- This pawl passes the handle's push to the contact carrier, and lets go when a trip lever withdraws its catch, even if the handle is held on.
- Datum: a 2.4 mm post on the carrier, 1.3 mm high. x runs from the post to the catch, y towards the trip lever's pivot.
- Link: 1.5 mm wire at x 4.35, y -1.16. Its bend starts 1.5 mm above the carrier's face.
- Catch: a rim of 9.04 mm radius about x 8.64, y 9.09. It begins at x 8.3 and runs away from the post. It must let go after drawing back 0.8 mm.
- Once free, the latch swings 50° towards y.
- Loads: 20 N from the link for years, passing 1.43 mm beside the post; when switching, 29 N at up to 4.1 mm.
- A live contact arm lies close below, and the surroundings get warm.
- 1.2 million a year.

The catch has to hold for years and then let go within 0.8 mm, so the bite must not creep. I mould the latch in PPS with 40% glass, which stays stiff when warm. It also insulates the link from the live arm, as a steel pawl wouldn't.

The nose ends 9.1 mm from the post and so overlaps the catch by 0.8 mm. When on, it bears 20 x 1.43 / 8.7 = 3.3 N, which is light to release. Switching raises that to 29 x 4.1 / 8.7 = 14 N. Just beyond the link's eye the body is 2.55 mm deep and 1.2 mm thick: 14 x 2.5 / (1.2 x 2.55² / 6) = 27 MPa.

Behind a 0.3 mm land the nose leans back 20°. With a square end, the back corner would sweep 9.24 mm from the post, further than the tip, and would rub on the catch after the tip was free.

The part is flat and moulds without slides.

CAD program (FreeCAD, mm):

```python
"""Latch. A pawl along X from its post. It is plastic, and so keeps the live arm from link and handle."""

import math

import FreeCAD as App
import Part
from FreeCAD import Vector


def polar(radius, angle, about=Vector(0, 0, 0)):
    a = math.radians(angle)
    return about + Vector(radius * math.cos(a), radius * math.sin(a), 0)


POST_D = 2.4
LATCH_ANGLE = 209
LATCH_L = 9.1
LATCH_T = 1.2
UNDERCUT = 20
EYE_ANGLE, LATCH_EYE = 194, 4.5  # on, the link pushes 1.4 beside the latch's post, which leaves 3.3 N on the catch
LINK_D = 1.5


def disc(at, radius):
    return Part.makeCylinder(radius, LATCH_T, at)


post = Vector(0, 0, 0)
eye, land = polar(LATCH_EYE, EYE_ANGLE - LATCH_ANGLE), Vector(LATCH_L, -0.3, 0)

points = [
    Vector(0, 2.6, 0),
    Vector(0, -2.6, 0),
    eye - Vector(0, 2.1, 0),
    polar(1.4, 270 - UNDERCUT, land),
    land,
    Vector(LATCH_L, 0, 0),
    Vector(eye.x, 0, 0),
    eye + Vector(0, 2.1, 0),
]
latch = Part.Face(Part.makePolygon(points + points[:1])).extrude(Vector(0, 0, LATCH_T))
latch = latch.fuse(disc(post, 2.6)).fuse(disc(eye, 2.1))
latch = latch.cut(disc(post, POST_D / 2 + 0.06)).cut(disc(eye, LINK_D / 2 + 0.06))

result = latch.removeSplitter()
Part.show(result)
```
